A crew member pushes this button to free the camera from the drone; otherwise it must lock by itself. Measure forward from the camera's vertical axis and up from the mounting plate.

The camera's plug rises from below and then twists. Its rim is a ring of 13.5 mm inner and 14.95 mm outer radius, 5 mm high. Round the rim's foot three lugs, 2.6 mm high, reach out to a radius of 19.5 mm; one of them comes up at the front before the twist, and the button must clear it even when pressed. At the front, once locked, the rim has a notch 6.3 mm wide, open at the top and starting 0.45 mm up. The button slides fore and aft in a channel 10.5 mm wide and 9.8 mm high, in a cap whose front wall is 27 mm forward. A spring, 4 mm in diameter and 10 mm long as fitted, lies 7.5 mm up. It pushes forward from a fixed post 4 mm wide, 18 to 20 mm forward.

The pan motor tries to turn the plug with at most 0.05 N m. Expect gloves, rain and 120 sets a year.

Locking takes little force: 0.05 N m at 14 mm is under 4 N. The shape is small and stepped, so PA12 printed from powder suits it.

A tooth 5.8 mm wide and 2.5 mm thick stands in the rim's notch with 0.25 mm of play a side. Pressing the button 3 mm moves the tooth inward, clear of the rim, and the plug can turn. The tooth hangs from a bar that passes 0.2 mm above the rim. Its lower front edge has a 2.2 mm ramp, so a rising rim pushes it aside and nobody has to hold the button while fitting a camera.

The spring lies in a pocket open at the top, which also straddles the fixed post. The pocket's rear end meets the post and stops the button from coming out. The finger pad, 16 x 9.4 mm, is wider than the channel and stops the stroke against the cap. A shallow recess marks where to push.

The model, in CadQuery:

```python
"""Release button. Its tooth stands in a notch of the gimbal's plug until it is pressed in. The rim of a plug that goes in lifts it aside by its ramp.
The origin is on the camera's vertical axis, at the top of the mounting plate; forward is -x."""

import cadquery as cq

PLUG_R = 15
PLUG_RIM = 5
BUTTON_TRAVEL, BUTTON_FRONT, BUTTON_SPRING = 3, -33, (-30, -20)
TOOTH_HALF = 2.9
TOOTH_THICK = 2.5
TOOTH_Z = 0.7
TOOTH_RAMP = 2.2


def block(x0, x1, y0, y1, z0, z1):
    return cq.Workplane("XY", origin=(x0, y0, z0)).box(x1 - x0, y1 - y0, z1 - z0, centered=False)


back, face = -PLUG_R, TOOTH_THICK - PLUG_R
tooth = (
    cq.Workplane("XZ")
    .polyline([(back, TOOTH_Z + TOOTH_RAMP), (back + TOOTH_RAMP, TOOTH_Z), (face, TOOTH_Z), (face, PLUG_RIM + 1), (back, PLUG_RIM + 1)])
    .close()
    .extrude(TOOTH_HALF, both=True)
)
button = (
    block(BUTTON_FRONT, BUTTON_FRONT + 6 - BUTTON_TRAVEL, -8, 8, 0.2, 9.6)
    .cut(block(BUTTON_FRONT, BUTTON_FRONT + 0.4, -5.5, 5.5, 2.7, 7.1))
    .union(block(BUTTON_FRONT + 1, face, -5, 5, PLUG_RIM + 0.2, 9.6))
    .union(block(BUTTON_FRONT + 1, -23, -5, 5, 0.2, 5.2))
    .union(tooth)
    .cut(block(BUTTON_SPRING[0], BUTTON_SPRING[1] + 2, -2.25, 2.25, 5.2, 10))
)

result = button
```
